This body guides the jaws and houses the gears of a six-jaw scroll chuck for a tool grinder. Depths are from its front face.

- Jaws at 30°, then every 60°: 11.95 mm wide; side grooves 6.03 mm high, centred 5 mm deep, leave a 6.5 mm neck; teeth end at 12 mm.
- Scroll: 46.03 mm bore, 71.5 mm outside, 10.25 to 23.2 mm deep.
- Pinions at 60, 180 and 300°, axes 28 mm deep: 19.95 mm body, 5.95 mm inner pilot. An M5 dog screw from behind enters each one's groove at 42 mm radius.
- Scroll cover: 71.8 × 3 mm, its 4 mm screw heads behind; three 4.5 mm holes on a 40 mm circle.
- Rear flange: 71.98 mm register, 3 mm long; three 6.6 mm holes on an 84 mm circle at 0, 120 and 240°.
- 32 mm tools pass through.
- Oiler, 6 × 6 mm, feeds the scroll.
- 20 N m at the key; dust.
- 500 a year.

Jaws, scroll and flange must all run true to one axis, so the body is turned from C45, 100 mm across and 50 mm long. The 46 mm hub for the scroll and the 72 mm recess for the flange both open to the back and are cut in one holding.

The six jaw ways make three straight lines across the face, open at both ends, so a disc cutter can run right through. They are 12 mm wide, with 6 mm thick tongues that fill the jaw grooves with 0.03 mm of play. The disc cannot reach under the tongues, which stand 7.5 mm apart: a T-slot cutter with a thinner neck widens the ways to 12 mm there. Their floor, at 13.5 mm, breaks into the scroll's cavity, which begins at 10.2 mm. There the jaw teeth meet the spiral.

Pinion bores and flange screws sit midway between the ways. Each pinion has a 20 mm bore in the outer wall and a 6 mm pilot bore in the hub, so it is held on both sides of its teeth.

The recess is 10.5 mm deep: cover 3, screw heads 4 and register 3 leave 0.5 mm. A 3 mm hole takes oil from the face to the cavity.

CAD program (build123d, mm):

```python
"""Chuck body."""

from math import cos, radians, sin
from build123d import *

PITCHES = {3: 0.5, 4: 0.7, 5: 0.8, 6: 1, 8: 1.25, 10: 1.5, 12: 1.75}
LEAD_IN = 0.6
OIL_HOLE = 3
THROUGH_D = 33
CHUCK_D, CHUCK_L, RECESS_D, BOLT_CIRCLE = 100, 50, 72, 84
CAVITY_D, CAVITY_Z, CHUCK_HUB_D, HUB_END, COVER_CIRCLE = 71.8, -10.2, 46, -39.5, 40
CHUCK_THREADS = {6: 12, 5: 13, 4: 8.5}  # depths for chuck, retaining and cover screws
JAWS, WAY_W, NECK_W, TONGUE, WAY_FLOOR = 6, 12, 7.5, (-2, -8), -13.5
JAW_ANGLES, PINION_ANGLES, BOLT_ANGLES = range(30, 360, 360 // JAWS), (60, 180, 300), (0, 120, 240)
FACE_OILER_R, FACE_OILER = 23, (6, 6)
PINION_Z = -28
PINION_D = 20
PINION_SINK = 25.5
MODULE = 1.75
SCROLL_TEETH = 39
SCROLL_R = MODULE * SCROLL_TEETH / 2
PILOT_D = 6
RETAINER_SINK = (8.5, 3.5)
UP, DOWN = (Align.CENTER, Align.CENTER, Align.MIN), (Align.CENTER, Align.CENTER, Align.MAX)


def polar(r, angle, *z):
    return (r * cos(radians(angle)), r * sin(radians(angle)), *z)


def rod(d, z0, z1, mode=Mode.ADD):
    with Locations((0, 0, min(z0, z1))):
        Cylinder(d / 2, abs(z1 - z0), align=UP, mode=mode)


def bore(d, z0, z1):
    rod(d, z0, z1, Mode.SUBTRACT)


def core(m):
    """Tap drill of a metric coarse thread."""
    return round(m - PITCHES[m] + 0.01, 1)


def tapped(m, depth):
    """A blind tapped hole under each current place, drilled two pitches deeper."""
    bore(m, 0, -depth)
    bore(core(m), 0, -depth - 2 * PITCHES[m])


def reamed(d, depth):
    """A blind reamed hole under each current place, drilled a little deeper."""
    bore(d, 0, -depth)
    bore(d - 0.2, 0, -depth - 1)


def spun(*corners, mode=Mode.ADD):
    """Revolves an outline of (diameter, z) corners about z."""
    with BuildSketch(Plane.XZ) as outline:
        Polygon(*[(d / 2, z) for d, z in corners], align=None)
    return revolve(outline.sketch, Axis.Z, mode=mode)


def rims(*circles):
    """The current part's edges that lie on these (diameter, z) circles about z."""
    return [e for e in edges().filter_by(GeomType.CIRCLE) for d, z in circles
            if abs(e.radius - d / 2) < 1e-4 and (e.arc_center - Vector(0, 0, z)).length < 1e-4]


def facing(point, way):
    return Location(Plane(point, z_dir=way))


def radial(r, angle, z):
    return facing(polar(r, angle, z), polar(1, angle, 0))


with BuildPart() as body:
    rod(CHUCK_D, 0, -CHUCK_L)
    chamfer(rims((CHUCK_D, 0), (CHUCK_D, -CHUCK_L)), 0.8)
    bore(THROUGH_D, 0, -CHUCK_L)
    bore(RECESS_D, HUB_END, -CHUCK_L)
    spun((CHUCK_HUB_D, CAVITY_Z), (CAVITY_D, CAVITY_Z), (CAVITY_D, HUB_END), (CHUCK_HUB_D, HUB_END), mode=Mode.SUBTRACT)
    chamfer(rims((CHUCK_HUB_D, HUB_END)), LEAD_IN)
    with PolarLocations(CHUCK_D / 2, JAWS, JAW_ANGLES[0]):  # jaw ways
        for width, z0, z1 in [(WAY_W, 0, TONGUE[0]), (NECK_W, *TONGUE), (WAY_W, TONGUE[1], WAY_FLOOR)]:
            with Locations((0, 0, z0)):
                Box(CHUCK_D - THROUGH_D + 4, width, z0 - z1, align=DOWN, mode=Mode.SUBTRACT)
    with Locations(*[radial(0, a, PINION_Z) for a in PINION_ANGLES]):
        bore(PILOT_D, 0, CHUCK_D / 2)
        bore(PINION_D, SCROLL_R - 2, CHUCK_D / 2)
        with Locations((0, 0, CHUCK_D / 2)):
            Cone(0, PINION_SINK / 2, PINION_SINK / 2, align=DOWN, mode=Mode.SUBTRACT)
    with Locations(*[facing(polar(BOLT_CIRCLE / 2, a, -CHUCK_L), (0, 0, -1)) for a in PINION_ANGLES]):
        bore(RETAINER_SINK[0], 0, -RETAINER_SINK[1])
        tapped(5, CHUCK_THREADS[5])
    with Locations(*[facing(polar(BOLT_CIRCLE / 2, a, -CHUCK_L), (0, 0, -1)) for a in BOLT_ANGLES]):
        tapped(6, CHUCK_THREADS[6])
    with Locations(*[facing(polar(COVER_CIRCLE / 2, a, HUB_END), (0, 0, -1)) for a in BOLT_ANGLES]):
        tapped(4, CHUCK_THREADS[4])
    with Locations((FACE_OILER_R, 0)):
        reamed(*FACE_OILER)
        bore(OIL_HOLE, 0, CAVITY_Z - 1)

result = body.part
```
